Shoppers' feet and trolleys meet the lowest panel on the right of a store robot, which also hides a drive wheel that must be reachable for service. Its bottom edge, the datum, lies 29 mm above the floor. Front and rear skirts 403.6 mm apart set its section: widest at 54 to 91 mm up, 19 mm further in at the bottom and 8 mm further in at the top, 210 mm up, where an open sensor slot begins. Two frame edges that face rearward, 85 mm up and about 30 mm inside the skin, can hold it; they stand 152 and 390 mm behind the front skirt's edge. It should take a 70 N push. Volume: 350 a year.

The belly curves only one way, so flat sheet could be bent to it, but a row of line bends would leave flats and creases beside the smooth front and rear skirts. A mould for 350 parts a year costs too much. The skirt is thermoformed from 3 mm blue ABS, coloured through, so scuffs don't show another colour.

The section is the same over the whole length, with no openings, so the blank is only sawn: 401.2 mm long and 210 mm high. That leaves 1.2 mm to each neighbour. The curved section stiffens the panel between its two fixing points far better than a flat sheet would.

I keep the inside clear of features. Both frame seats face rearward, so clips bonded there can slide forward onto them. With the rear skirt off and one screw out, the panel slides back a little and comes away sideways to free the wheel.

CAD program (CadQuery, mm):

```python
"""Side skirt, drawn where it sits on the robot: x runs rearward and y to the right from the robot's middle.

Its bottom edge, the datum, lies at z = 14, and the front skirt's edge at x = -232.
"""

import math
import cadquery as cq

WALL = 3  # thermoformed covers
SEAM = 1.2  # gap between two covers
NOSE = 300  # from the origin to the front end, where the inset is 0
CROWN = 1500  # radius of the end in plan
CORNER = 40
TAPER = 1.5  # the flanks close in from the rear seam, degrees
RUN_OUT = 520  # the forming tool runs on to here
HALF = 255  # half the width at the rear seam
SEAM_X = 171
FRONT_SEAM_X = -232
SKIRT_Z = (14, 224)
SKIRT_LINE = [(24, 2), (12, 16), (0, 38), (-6, 68), (-6, 105), (-2.5, 170), (2, 224), (3.5, 240)]  # inset, z


def tan(angle):
    return math.tan(math.radians(angle))


def span(x, y, z):
    """A block between limits."""
    return (
        cq.Workplane("XY")
        .box(x[1] - x[0], y[1] - y[0], z[1] - z[0], centered=False)
        .translate((x[0], y[0], z[0]))
    )


def flank_y(x, half=HALF):
    return half + (x - SEAM_X) * tan(TAPER)


def end_plan(z, nose, half, corner):
    """Plan of the front of the body: a crowned end, two round corners and tapering flanks."""
    x = -nose
    for _ in range(4):
        y = flank_y(x, half)
        x = -(nose - CROWN + math.sqrt(CROWN**2 - y**2))
    wide = flank_y(RUN_OUT, half)
    plan = (
        cq.Workplane("XY", origin=(0, 0, z))
        .moveTo(x, -y)
        .threePointArc((-nose, 0), (x, y))
        .lineTo(RUN_OUT, wide)
        .lineTo(RUN_OUT, -wide)
        .close()
    )
    return plan.val().fillet2D(corner, plan.vertices("<X").vals())


def stations(line, wall, count):
    """Points along a smooth line, moved inward by wall."""
    curve = cq.Edge.makeSpline([cq.Vector(*p) for p in line])
    spots = [(curve.positionAt(k / (count - 1)), curve.tangentAt(k / (count - 1))) for k in range(count)]
    return [(p.x + wall * t.y, p.y - wall * t.x) for p, t in spots]


def skirt_body(wall=0):
    sections = [
        end_plan(z, NOSE - inset, HALF - inset, CORNER - (inset + wall) / 2)
        for inset, z in stations(SKIRT_LINE, wall, 9)
    ]
    return cq.Workplane(obj=cq.Solid.makeLoft(sections))


BETWEEN = (FRONT_SEAM_X + SEAM, SEAM_X - SEAM / 2)

# The skin between two bodies, sawn to limits
result = skirt_body().intersect(span(x=BETWEEN, y=(0, 400), z=SKIRT_Z)).cut(skirt_body(WALL))
```
